This panel closes one side of a small hand-worked toy box and guides the lift inside it. Positions are from the box's lower front outside corner, rearward and up.

- Box: 100 mm deep, 100 mm high; the panel is flush outside.
- Front and rear walls: 3 mm thick, each with three fingers 11.5 mm tall, centred 22, 50 and 78 mm up.
- Floor: 3 mm thick, with three tabs 11.5 mm long, centred 23, 50 and 77 mm back. All these joints are glued.
- A fixed M3 screw turns 45° in the panel at (21, 11).
- A second M3 screw slides from (48, 11) to (78, 11), turning 45° as it goes. The panel stops it at both ends, against 50 N.
- The same piece must serve left and right.
- Used in dry rooms; 200 a year.

Everything here lies in one plane, so I laser-cut the panel from 3 mm plywood. That matches the neighbours' thickness, and a flat piece without marks on its faces can be turned over for the other side.

The notches are 11.6 mm long for the 11.5 mm fingers and tabs, which leaves 0.1 mm for glue. They are 3 mm deep, so the joints finish flush.

The fixed screw turns in a 3.2 mm hole. The sliding one gets a slot 3.4 mm wide and 33.4 mm long overall, which gives the 30 mm of travel between centres. The slot's round ends are the stops: 50 N on a 3 mm screw in 3 mm of wood is 5.6 MPa.

Below the slot, 9.3 mm of wood remains, and 6.3 mm where a floor notch cuts in from the edge.

The model, in CadQuery:

```python
"""Side wall. The rear is toward +x and up is +y; the origin is the middle of the lower edge, 50 mm behind the front corner."""

import cadquery as cq

PLY = 3  # set to the measured sheet for each batch: the panel's thickness and the notches' depth follow it
FIT = 0.1  # glue room of a finger or tab in its notch
PLAY = 0.2  # of the fixed screw in its hole
PIN = 3
BORE = PIN + PLAY
BOX = 100  # the body is a cube
FINGER, FINGERS, WALL_PITCH, FLOOR_PITCH = 11.5, 3, 28, 27
FOOT_Y, FOOT_Z = 21, 11
SPAN, STROKE = 27, 30  # from the fixed screw to the sliding one at its front end, and the sliding one's travel
SLOT = 3.4  # M3 clearance; the left wall has the same slot and hole


def wall_fingers(fit=0):
    """The fingers, or the notches for them, on a wall's two upright edges."""
    return (
        cq.Workplane("XY", origin=(0, BOX / 2, 0))
        .rarray(BOX - PLY, WALL_PITCH, 2, FINGERS)
        .rect(PLY, FINGER + fit)
        .extrude(PLY)
    )


def floor_notches():
    """The notches for the floor's tabs in a wall's lower edge."""
    return (
        cq.Workplane("XY", origin=(0, PLY / 2, 0))
        .rarray(FLOOR_PITCH, 1, FINGERS, 1)
        .rect(FINGER + FIT, PLY)
        .extrude(PLY)
    )


wall = (
    cq.Workplane("XY")
    .box(BOX, BOX, PLY, centered=(True, False, False))
    .cut(wall_fingers(FIT))
    .cut(floor_notches())
    .faces(">Z")
    .workplane(origin=(FOOT_Y - BOX / 2, FOOT_Z, PLY))
    .hole(BORE)
    .center(SPAN + STROKE / 2, 0)
    .slot2D(STROKE + SLOT, SLOT)
    .cutThruAll()
)

result = wall
```
